- The sliding tip of a crane jib: it carries the sheave over which the winch rope drops to the hook.
- Datum: the tip's front end, on its axis; x rearwards.
- It slides in a square box of 61.4 mm inside, whose mouth is at x = 293. A 16 mm cross pin holds it at x = 333, and it must also lock 98 mm further in.
- Sheave: 120 mm across, 28 mm wide, axis at x = 112. Its axle is held in two collars of 27.8 mm.
- A 28 mm keeper roller turns on a 16 mm pin at x = 35.
- An M6 eye screws into the right side at x = 71, 17 mm below the axis.
- Rope pull 5.9 kN. The jib works from 15 degrees down to 52 up, and the rope must never touch an edge.
- Outdoors; 150 a year.

A square tube slides in a square box without turning, so I saw 503 mm of 60 x 60 x 4 hollow section in S355. That leaves 1.4 mm of play in the box and keeps 210 mm inside it at full length.

The sheave is twice as tall as the tube, so a 34 mm slot is milled through top and bottom, 3 mm wider than the sheave on each side. It runs out at the front, which leaves no edge ahead of the rope.

The bending is worst at the box's mouth: 5.9 kN x 181 mm over 14.5 cm³ gives 74 MPa. The slotted part is weaker but lies nearer the load.

Cross holes of 16.5 mm sit at 333 and 235 mm for the two lengths, and at 35 mm for the keeper, which then stands 3 mm off the sheave's rim. The axle's collars sit in 28 mm holes. Zinc plating suits a sliding fit better than paint.

The part in OpenSCAD (millimetres):

```openscad
// Tip tube. The sheave's slot runs out at the front, so that the rope meets no edge when the jib points down.
//
// The tip's front end lies at x = -1333 here, and its axis on y = z = 0; x runs rearwards.

$fn = 96;
eps = 0.1;

THIN_WALL = 4;
JIB_Z = 364;
TIP_TUBE = 60;
TIP_X = [-1333, -830];
TIP_HOLES = [-1000, -1098];
TIP_SHEAVE = -1221;
TIP_KEEPER = -1298;
SLOT_X = TIP_SHEAVE + 75;
SLOT_W = 34;
TIP_SEAT = 28;
CLEVIS_PIN = 16;
CORD_EYE = [-1262, 347];
CORD_EYE_D = 6;
CORD_EYE_DEPTH = 6;


module rounded_rect(w, h, r) {
    offset(r = r) square([w - 2 * r, h - 2 * r], center = true);
}

// Cold-formed hollow section, with corners of twice its wall.
module tube_section(w, h, wall) {
    difference() {
        rounded_rect(w, h, 2 * wall);
        rounded_rect(w - 2 * wall, h - 2 * wall, wall);
    }
}

// Holes across the tube, through both side walls.
module cross_holes(d, xs) {
    for (x = xs)
        translate([x, 0, 0])
            rotate([90, 0, 0])
                cylinder(d = d, h = TIP_TUBE + 2 * eps, center = true);
}

// The sheave's slot, through top and bottom and open at the front.
module slot() {
    linear_extrude(TIP_TUBE + 2 * eps, center = true)
        hull()
            for (x = [TIP_X[0] - eps, SLOT_X - SLOT_W / 2])
                translate([x, 0]) circle(d = SLOT_W);
}

module cord_eye() {
    translate([CORD_EYE[0], TIP_TUBE / 2 + eps, CORD_EYE[1] - JIB_Z])
        rotate([90, 0, 0])
            cylinder(d = CORD_EYE_D, h = CORD_EYE_DEPTH + eps);
}


difference() {
    translate([TIP_X[0], 0, 0])
        rotate([90, 0, 90])
            linear_extrude(TIP_X[1] - TIP_X[0])
                tube_section(TIP_TUBE, TIP_TUBE, THIN_WALL);
    slot();
    cross_holes(CLEVIS_PIN + 0.5, [TIP_HOLES[0], TIP_HOLES[1], TIP_KEEPER]);
    cross_holes(TIP_SEAT, [TIP_SHEAVE]);
    cord_eye();
}
```
